Please design the propeller guard and undercarriage of a racing quadcopter. Datum: rotor centre, floor z = 0, x aft.

Propellers of 76.2 mm turn at (±45, ±45); their blade tips pass at z = 15 and their studs end at z = 4.3. Stay within 200 mm square. Landings bring 52 N, perhaps on one side.

- Standoffs, 5 mm, at (-28, 0), (0, ±34), (36, 0), rise from a cover whose top is at z = 6.5. Sleeves of 7.6 mm stand round them on your deck at z = 14.
- M2 screws: cover (-67, ±4), from below; hood (-73.3, ±7.5) and transmitter bracket (0, ±14.5), up through the deck.
- A 13 mm square heat sink hangs through at the centre.
- Fingers push plugs home at (-17.5, 0) and (0, ±23.5). A thin coaxial lead passes at (26.5, 0).
- A receiver, 11 x 18 x 3.5 mm, is held under the deck at (15.5, 0).
- A light strip, 5 x 1.1 mm, shines outwards.

3,000 a year.

Wall hits and hard landings call for tough polycarbonate, and one moulding ties the four rings together.

Bores of 81 mm clear the blades by 2.4 mm. The tips pass about 1 mm above the deck, and the rings reach 6.9 mm further out, so a wall meets the ring first; a twig or finger that comes over the rim is not kept off. The rings are 90 mm outside, so the guard is 180 mm square. It is 9 mm deep and cored from below, with 1.4 mm walls under a 1.7 mm deck. That keeps it light and lets the mould open straight up and down, with 1 degree of draft. The ring's groove is 1.7 mm wide at its mouth, enough for the light strip, which shines through the outer wall.

Four pairs of blades carry the bore walls down to the floor. Bosses round the standoffs pass the landing load to the sleeves. The bores' upper rims have a 1.5 mm radius for the incoming air.

Two snap hooks hold the receiver; windows above their barbs save slides. Ports of 12.5 mm pass a slim finger. Triangular windows lighten both sides and the tail.

The part in CadQuery (millimetres):

```python
"""Guard."""

from math import radians, sqrt, tan
import cadquery as cq

ROTOR_XY = 45                                   # the rotors stand on a 90 mm square
ROTORS = {"front left": (-ROTOR_XY, -ROTOR_XY), "rear left": (ROTOR_XY, -ROTOR_XY),
          "rear right": (ROTOR_XY, ROTOR_XY), "front right": (-ROTOR_XY, ROTOR_XY)}
DRAFT = 1
SLOPE = tan(radians(DRAFT))
SHUT_OFF = 4                                    # the lean of edges along which a mould's halves shut on each other
SHUT_SLOPE = tan(radians(SHUT_OFF))
M2_CLEAR = 2.2
M2_INSERT = (3, 3)
FOOT_H = 5                                      # the guard's underside
GUARD_H = 9
GUARD_TOP = FOOT_H + GUARD_H
PLATE_T = 1.5
COVER_TOP = FOOT_H + PLATE_T                    # the cover lies flush in the guard
STANDOFF_D = 5
FRONT_POST, REAR_POST, SIDE_POST = -28, 36, 34
STANDOFFS = [(FRONT_POST, 0), (0, -SIDE_POST), (REAR_POST, 0), (0, SIDE_POST)]
COVER_SCREWS = [(-67, -4), (-67, 4)]
RING_R, BORE_R, WAIST_R = 45, 40.5, 35
RING_W = RING_R - BORE_R
GUARD_WALL, GUARD_SKIN, GUARD_EDGE, GUARD_ROOT = 1.4, 1.7, 1.1, 0.45      # cored from below
CEILING = GUARD_TOP - GUARD_SKIN
BORE_LIP, WINDOW_LIP = 1.5, 0.5
WINDOW_TIP, WINDOW_R, WINDOW_TURNS = 57.5, 45.3, (-90, 0, 90)
FOOT_TOP, FOOT_SOLE = (51, 62), (53.5, 59)
HOOD_FEET = [(-73.3, -7.5), (-73.3, 7.5)]
COAX_PORT_X, COAX_PORT_D = 26.5, 6.5
RECEIVER, RECEIVER_X, RECEIVER_RIB, RECEIVER_PLAY = (11, 18, 3.5), 15.5, 0.9, 0.15
RECEIVER_TOP = CEILING - RECEIVER_RIB
HOOK_W, HOOK_T, HOOK_BARB, HOOK_NOSE, HOOK_PLAY = 4, 1, 0.5, 1.1, 0.1
HOOK_BLADE = 1.2                                # the steel above a barb, at its thin end
SINK_WINDOW = 14
TRAY_SCREWS = [(0, -14.5), (0, 14.5)]
SOCKETS = {"camera": (-20.4, -7.5), "usb": (-20.4, 7.5), "lights": (-17.5, 0), "receiver": (0, 23.5), "video": (0, -23.5)}
FINGER_PORTS, FINGER_PORT_D = [SOCKETS[name] for name in ("lights", "receiver", "video")], 12.5     # in the guard's deck under these sockets


def level(z):
    return cq.Workplane("XY", origin=(0, 0, z))


def turned_about_z(body, turn):
    return body.rotate((0, 0, 0), (0, 0, 1), turn)


def cones(points, d, z, height, draft=DRAFT):
    """Bosses or holes of diameter d at z, narrowing upwards (widening, if draft is negative)."""
    cone = cq.Solid.makeCone(d / 2, d / 2 - height * tan(radians(draft)), height, cq.Vector(0, 0, z))
    return cq.Workplane(obj=cq.Compound.makeCompound([cone.moved(cq.Location((x, y, 0))) for x, y in points]))


def across(profile, half_width):
    """A side profile of (x, z) corners, extruded to both sides."""
    return cq.Workplane("XZ").polyline(profile).close().extrude(half_width, both=True)


def lengthwise(profile, x0, x1):
    """An end profile of (y, z) corners, extruded from x0 to x1."""
    return cq.Workplane("YZ", origin=(x0, 0, 0)).polyline(profile).close().extrude(x1 - x0)


def between_rings(radius, x0, x1, y0, y1):
    """What is left of a rectangle outside four circles about the rotors."""
    return (
        cq.Sketch()
        .push([((x0 + x1) / 2, (y0 + y1) / 2)])
        .rect(x1 - x0, y1 - y0)
        .reset()
        .push(list(ROTORS.values()))
        .circle(radius, mode="s")
        .reset()
    )


def hook_taper(profile, root):
    """A side profile of (x, z) corners, as wide as a hook: it narrows from z = root towards the first corner."""
    way = 1 if profile[0][1] > root else -1
    xs, zs = zip(*profile)
    side = [(HOOK_W / 2 - way * (z - root) * SHUT_SLOPE, z) for z in (min(zs) - 1, max(zs) + 1)]
    end = lengthwise(side + [(-y, z) for y, z in side[::-1]], min(xs) - 1, max(xs) + 1)
    return across(profile, HOOK_W).intersect(end)


def snap_hook(x, root, catch):
    """A hook beside a face at x: its arm runs from z = root, its barb bears at z = catch."""
    way = 1 if catch > root else -1
    face, tip, lean = x + HOOK_PLAY, catch + way * HOOK_NOSE, abs(catch - root) * SLOPE
    return hook_taper([(face + HOOK_T, tip), (face + 0.05, tip), (face - HOOK_BARB, catch + way * 0.2), (face - HOOK_BARB, catch), (face, catch),
                       (face + lean, root), (face + HOOK_T + 2 * lean, root)], root)


def hook_window(x, root, catch, through):
    """The way of the steel that forms a hook's barb and inner face, from the catch out through the wall to z = through."""
    face, depth = x + HOOK_PLAY, abs(catch - through)
    return hook_taper([(face, catch), (face + depth * SLOPE, through), (face - HOOK_BLADE - depth * SHUT_SLOPE, through), (face - HOOK_BLADE, catch)], root)


WAIST_CENTRE = ROTOR_XY + sqrt((RING_R + WAIST_R) ** 2 - ROTOR_XY ** 2)


def guard_outline(inset=0.0):
    """Four rings blended by four waists."""
    ring, waist = cq.Vector(ROTOR_XY, ROTOR_XY, 0), cq.Vector(WAIST_CENTRE, 0, 0)
    touch = ring + (waist - ring).normalized() * (RING_R - inset)
    crown = ring + ring.normalized() * (RING_R - inset)
    outline = level(FOOT_H).moveTo(touch.x, -touch.y)
    for c, s in ((1, 0), (0, 1), (-1, 0), (0, -1)):
        at = lambda x, y: (c * x - s * y, s * x + c * y)
        outline = (
            outline
            .threePointArc(at(WAIST_CENTRE - WAIST_R - inset, 0), at(touch.x, touch.y))
            .threePointArc(at(crown.x, crown.y), at(touch.y, touch.x))
        )
    return outline.close()


def guard_window(grown=0.0):
    """The triangular opening at the tail."""
    return (
        between_rings(WINDOW_R - grown, WINDOW_TIP - 1.5 - grown, RING_R + BORE_R, -20, 20)
        .push([(WAIST_CENTRE, 0)])
        .circle(WAIST_R + RING_W - grown, mode="s")
        .reset()
        .vertices()
        .fillet(0.9 + grown)
        .reset()
    )


def guard_openings(grown=0.0):
    """Bores and windows, opening upwards; grown by a wall, they bound the hollow underneath."""
    openings = cones(ROTORS.values(), 2 * (BORE_R + grown), FOOT_H, GUARD_H, -DRAFT)
    window = (
        level(FOOT_H)
        .placeSketch(guard_window(grown), guard_window(grown + GUARD_H * SLOPE).moved(cq.Location((0, 0, GUARD_H))))
        .loft(ruled=True)
    )
    for turn in WINDOW_TURNS:
        openings = openings.union(turned_about_z(window, turn))
    return openings


def guard_hollow():
    """The groove for the light strip and the pockets under the webs."""
    depth = CEILING - COVER_TOP
    lean = depth * SLOPE
    hollow = (
        guard_outline(GUARD_WALL)
        .extrude(CEILING - FOOT_H, taper=DRAFT)
        .cut(guard_openings(GUARD_WALL))
        .faces(">Z").edges().fillet(GUARD_ROOT)
        .cut(cones(STANDOFFS, STANDOFF_D + 2.5, COVER_TOP, depth, -DRAFT))
    )
    bridge = across([(-1.5, COVER_TOP), (4, COVER_TOP), (4 + lean, CEILING), (-1.5 - lean, CEILING)], 8)
    for (x, y), turn in zip(STANDOFFS[1:], (-90, 0, 90)):       # bridges from wall to wall where the webs are narrow
        hollow = hollow.cut(turned_about_z(bridge, turn).translate((x, y, 0)))
    return hollow.cut(cones(COVER_SCREWS, M2_INSERT[0] + 2.4, COVER_TOP, depth, -DRAFT))


def guard_foot():
    """Two blades that carry the bore walls of one web down to the floor."""
    lean = FOOT_H * SLOPE
    wall = (
        cq.Workplane("XZ")
        .polyline([(BORE_R + lean, 0), (BORE_R + GUARD_WALL - lean, 0), (BORE_R + GUARD_WALL, FOOT_H), (BORE_R, FOOT_H)])
        .close()
        .revolve(360, (0, 0, 0), (0, 1, 0))
    )
    side = (
        across([(FOOT_SOLE[0], 0), (FOOT_SOLE[1], 0), (FOOT_TOP[1], FOOT_H), (FOOT_TOP[0], FOOT_H)], 12)
        .faces("<Z").edges("|Y").fillet(1)
    )
    walls = wall.translate((ROTOR_XY, -ROTOR_XY, 0)).union(wall.translate((ROTOR_XY, ROTOR_XY, 0)))
    return walls.intersect(side)


def rims(body):
    """The rims of the openings in the top face, the shortest first."""
    return sorted(body.faces(">Z").val().innerWires(), key=lambda rim: rim.Length())


RECEIVER_CATCH = RECEIVER_TOP - RECEIVER[2] - RECEIVER_PLAY

guard = (
    guard_outline()
    .extrude(GUARD_H, taper=DRAFT)
    .faces(">Z").edges().fillet(GUARD_EDGE)
    .cut(guard_openings())
)
guard = guard.newObject(rims(guard)[:len(WINDOW_TURNS)]).edges().fillet(WINDOW_LIP)
guard = guard.newObject(rims(guard)[len(WINDOW_TURNS):]).edges().fillet(BORE_LIP)
guard = guard.cut(guard_hollow())

foot = guard_foot()
for turn in range(0, 360, 90):
    guard = guard.union(turned_about_z(foot, turn))

# the receiver's holder under the deck
hook = snap_hook(RECEIVER[0] / 2, CEILING, RECEIVER_CATCH)
hook_way = hook_window(RECEIVER[0] / 2, CEILING, RECEIVER_CATCH, GUARD_TOP)
for turn in (0, 180):
    guard = guard.union(turned_about_z(hook, turn).translate((RECEIVER_X, 0, 0)))
    guard = guard.cut(turned_about_z(hook_way, turn).translate((RECEIVER_X, 0, 0)))
for spacing, height in ((RECEIVER[1] + 4 * HOOK_PLAY + GUARD_WALL, RECEIVER_RIB + 1.5), (RECEIVER[1], RECEIVER_RIB)):
    if height == RECEIVER_RIB:
        spacing = RECEIVER[1] / 2
    guard = guard.union(
        cq.Workplane("XY", origin=(RECEIVER_X, 0, CEILING))
        .rarray(1, spacing, 1, 2)
        .rect(RECEIVER[0] - 5, GUARD_WALL)
        .extrude(-height)
    )

# the transmitter's heat sink hangs through this opening in the guard's deck
guard = guard.cut(level(CEILING).rect(SINK_WINDOW, SINK_WINDOW).extrude(GUARD_SKIN).edges("|Z").fillet(0.8))
for points, d in ((FINGER_PORTS, FINGER_PORT_D), ([(COAX_PORT_X, 0)], COAX_PORT_D), (HOOD_FEET + TRAY_SCREWS, M2_CLEAR)):
    guard = guard.cut(level(CEILING).pushPoints(points).circle(d / 2).extrude(GUARD_SKIN))

guard = guard.cut(cones(STANDOFFS, STANDOFF_D + 0.3, COVER_TOP, GUARD_TOP - COVER_TOP, -DRAFT))
guard = guard.cut(level(COVER_TOP).pushPoints(COVER_SCREWS).circle(M2_INSERT[0] / 2).extrude(M2_INSERT[1] + 2))

result = guard
```
